- An exhaust pipe stands upright in a wash bowl under a spinning wafer. This part shuts the pipe's open top and keeps falling liquid out of its air ports.
- Pipe: outside 48.3, in 316L. Four side ports of 22 are centred 16 below its top.
- Air through each pipe: about 40 m³/h, laden with spray that should stay in the bowl.
- Liquids: glycol ether cleaner at 60 °C and pure water. Nothing may collect on top or rust.
- Room: up to 55 mm from the pipe's axis, and 70 above its top, where the chuck turns.
- No load but its own weight.
- 48 a year.

The ports reach down to 27 mm below the pipe's top, so the skirt goes to 34. Air must then turn upward under the edge before it finds a port, and the heavier drops stay behind.

An outside of 70 with a skirt wall of 1.5 leaves a gap of 9.3 round the pipe. That ring opens 1690 mm², a little more than the 1520 of the four ports, so the hat doesn't throttle them. The air rises in it at 6.6 m/s.

Round a flat of 10, the top falls 5 mm over 30, and liquid runs off it. A radius of 1 in the inner corner leaves no sharp crevice.

It is 316L, like the pipe it is welded to, and is electropolished with the bowl. Spinning would save metal but needs a former. For 48 small pieces I turn them from 72 mm bar, the hollow side first.

The part in build123d (millimetres):

```python
"""Standpipe hat."""

from build123d import *

class Bevel(float):
    """At a corner of an outline: a chamfer in place of a radius."""


SKIN = 1.5
HAT_D = 70
HAT_SKIRT = 34
HAT_T = 2


def polygon(corners):
    """A sketch through corners (u, v), or (u, v, radius or Bevel) where they are rounded or chamfered."""
    with BuildSketch(mode=Mode.PRIVATE) as outline:
        Polygon(*[corner[:2] for corner in corners], align=None)
        for u, v, size in (corner for corner in corners if len(corner) == 3):
            (chamfer if isinstance(size, Bevel) else fillet)(outline.vertices().sort_by_distance((u, v, 0))[0], size)
    return outline.sketch


def turned(profile, mode=Mode.ADD):
    """A profile of corners (r, z), revolved about Z."""
    revolve(Plane.XZ * polygon(profile), Axis.Z, mode=mode)


PIECES = {}
WETTED = ("stainless steel 316L", "polished stainless steel")


def listed(maker, entry, name=None):
    maker.piece = name or maker.__name__.removeprefix("make_").replace("_", " ").capitalize()
    PIECES[maker.piece] = entry
    return maker


def made(stock, **more):
    return lambda maker: listed(maker, {"folder": maker.__name__.removeprefix("make_"), "material": stock[0], "finish": stock[1], **more})


@made(WETTED)
def make_standpipe_hat():
    """Sheds what drips from the wafer; the air must turn up under its skirt, and drops its spray."""
    rim, bore = HAT_D / 2, HAT_D / 2 - SKIN
    with BuildPart() as hat:
        turned([(0, 0), (bore, 0, 1), (bore, -HAT_SKIRT), (rim, -HAT_SKIRT), (rim, HAT_T), (5, HAT_T + 5), (0, HAT_T + 5)])
    return hat.part


result = make_standpipe_hat()
```
